The pin joins a clamp lever to the fork of an air cylinder, and a fitter must be able to take it out at the line.

1. Fork: 12 H8 holes through two cheeks, 16.6 mm apart inside and 40 mm outside.
2. Lever: 16 mm thick, between the cheeks.
3. Held at each end by an M12 plain washer, 2.5 mm thick, and a split pin for a 3 mm hole.
4. Load: 3,320 N across the pin; it turns slowly at each stroke.
5. Nothing may stand more than 32 mm from the middle, split pins aside.
6. Welding spatter; removed by hand with pliers.

It has to come out easily, so it is plain and the same at both ends: it goes in either way round.

Bending decides the steel. With the load spread over lever and cheeks, the moment in the middle is about 1,660 × (14.15 − 4) = 17 N m. On 11.93 mm that is 101 MPa, which C45 bears without hardening.

The diameter is 11.93 mm, loose enough in a 12 H8 hole to turn and to push out by hand. Cheeks and washers stack to 45 mm. The cross holes are 3 mm and lie 24.5 mm either side of the middle, so their inner edges are 46 mm apart and the washers keep 1 mm of play. Another 4 mm of steel beyond each hole's centre makes the pin 57 mm long.

It is turned from bar with 0.5 mm chamfers, cross-drilled and zinc plated.

The model, in CadQuery:

```python
"""Fork pin."""

import cadquery as cq

EDGE = 0.5  # lead-in chamfer
PIN_D = 12
PIN_L = 57
PIN_PLAY = 0.07
PIN_HOLE_D = 3
PIN_HOLE_Z = 24.5

pin = (
    cq.Workplane("XY")
    .circle((PIN_D - PIN_PLAY) / 2)
    .extrude(PIN_L / 2, both=True)
    .faces("|Z")
    .edges()
    .chamfer(EDGE)
)
holes = (
    cq.Workplane("XZ")
    .pushPoints([(0, PIN_HOLE_Z), (0, -PIN_HOLE_Z)])
    .circle(PIN_HOLE_D / 2)
    .extrude(PIN_D, both=True)
)

result = pin.cut(holes)
```
